Inside a 48 V motor, three 2.2 mm phase leads run from a socket to solder lugs just above a rotor that turns at 3,000 rpm. This part keeps them off rotor, shaft and windings. Heights are from the stator's top face. The can's bore is 50 mm; the end turns reach 4 mm up, between radii 18.5 and 22.7 mm. Lugs 3 × 0.8 mm stand on them to 8.5 mm, at radius 20.5 mm and at 10°, 210° and 330°. The end shield closes the space at 10 mm. The part must pass over a 16 mm bearing already on the shaft. At 270° the socket, 16 mm across and centred 8.5 mm up, reaches in to radius 24.5 mm. The yearly need is 200.

What the leads need is a ring trough: a floor under them, a tube round the shaft and a wall outside. With thin walls, lug slots and a side window, and only 200 a year, I print it in PA12, which also insulates.

The floor is 1 mm thick and starts 4.25 mm up, just clear of the end turns. The 16.5 mm bore passes the bearing. The outer wall is 1.5 mm thick and goes down past the windings to stand on the stator. It ends at 9.75 mm, so the shield shuts the guard in with 0.25 mm to spare and no screw is needed.

Three 4 × 1.8 mm slots let the lugs through. Their uneven spacing lets the guard go on only one way, and the lugs keep it from turning. Toward the socket a small flat clears its end, and an 18 mm wide window lets the leads in.

CAD program (build123d, mm):

```python
"""Lead guard. A ring trough that shuts the leads off from windings, rotor and shaft. It stands on the stator under the shield, goes on over the upper bearing, and is keyed by the lugs."""

import math
from build123d import *

STATOR_D = 50
STATOR_AT = 100
STACK = 22
END_TURNS = 4
PHASE_LUG, PHASE_LUG_R, PHASE_LUG_TURNS = (3, 0.8, 4.5), 20.5, (-150, -30, 10)  # the windings' solder lugs: width, thickness, height; where they stand
LEAD_GUARD_T, LEAD_GUARD_SKIRT, LEAD_GUARD_PLAY = 1, 1.5, 0.25
MOTOR_BEARING_D = 16
SHIELD_AT = 132
SHIELD_NOTCH_W = 18
SHIELD_NOTCH_AT = 17
CAN_SOCKET_TAIL = 4.5
CAN_FLAT = 29
UP = (Align.CENTER, Align.CENTER, Align.MIN)


def chamfered(corners):
    """The points of an outline whose corners are (u, v) or (u, v, chamfer)."""
    points = []
    for k, corner in enumerate(corners):
        if len(corner) == 2:
            points.append(corner)
            continue
        for other in (corners[k - 1], corners[(k + 1) % len(corners)]):
            share = corner[2] / math.dist(corner[:2], other[:2])
            points.append(tuple(a + share * (b - a) for a, b in zip(corner[:2], other[:2])))
    return points


def outline(corners, plane=Plane.XY):
    """A face from corners (u, v) or (u, v, radius)."""
    with BuildSketch(plane) as sketch:
        with BuildLine():
            Polyline(*[c[:2] for c in corners], close=True)
        make_face()
        for corner in corners:
            if len(corner) == 3:
                fillet(sketch.vertices().sort_by_distance((*corner[:2], 0))[0], corner[2])
    return sketch.sketch


def turn(section, mode=Mode.ADD):
    """Revolves a half section of (r, z) or (r, z, chamfer) about z."""
    revolve(outline(chamfered(section), Plane.XZ), axis=Axis.Z, mode=mode)


def phase_lugs(foot, play=0, mode=Mode.ADD):
    width, t, height = PHASE_LUG
    with Locations(*[Rot(0, 0, angle) * Pos(PHASE_LUG_R, 0, foot) for angle in PHASE_LUG_TURNS]):
        Box(t + 2 * play, width + 2 * play, height, align=UP, mode=mode)


play, floor, top = LEAD_GUARD_PLAY, END_TURNS + LEAD_GUARD_PLAY, SHIELD_AT - STATOR_AT - STACK - LEAD_GUARD_PLAY
bore, outside = MOTOR_BEARING_D / 2 + play, STATOR_D / 2 - play
tube, skirt, bed = bore + LEAD_GUARD_T, outside - LEAD_GUARD_SKIRT, floor + LEAD_GUARD_T
with BuildPart() as guard:
    turn([(bore, floor), (skirt, floor), (skirt, 0), (outside, 0), (outside, top), (skirt, top), (skirt, bed), (tube, bed), (tube, top), (bore, top)])
    phase_lugs(END_TURNS, 2 * play, Mode.SUBTRACT)
    with Locations((0, CAN_SOCKET_TAIL - CAN_FLAT + play, 0)):  # flat behind the socket
        Box(STATOR_D, STATOR_D, top, align=(Align.CENTER, Align.MAX, Align.MIN), mode=Mode.SUBTRACT)
    with Locations((0, -SHIELD_NOTCH_AT, bed)):  # window for its leads
        Box(SHIELD_NOTCH_W, STATOR_D, top, align=(Align.CENTER, Align.MAX, Align.MIN), mode=Mode.SUBTRACT)

result = guard.part
```
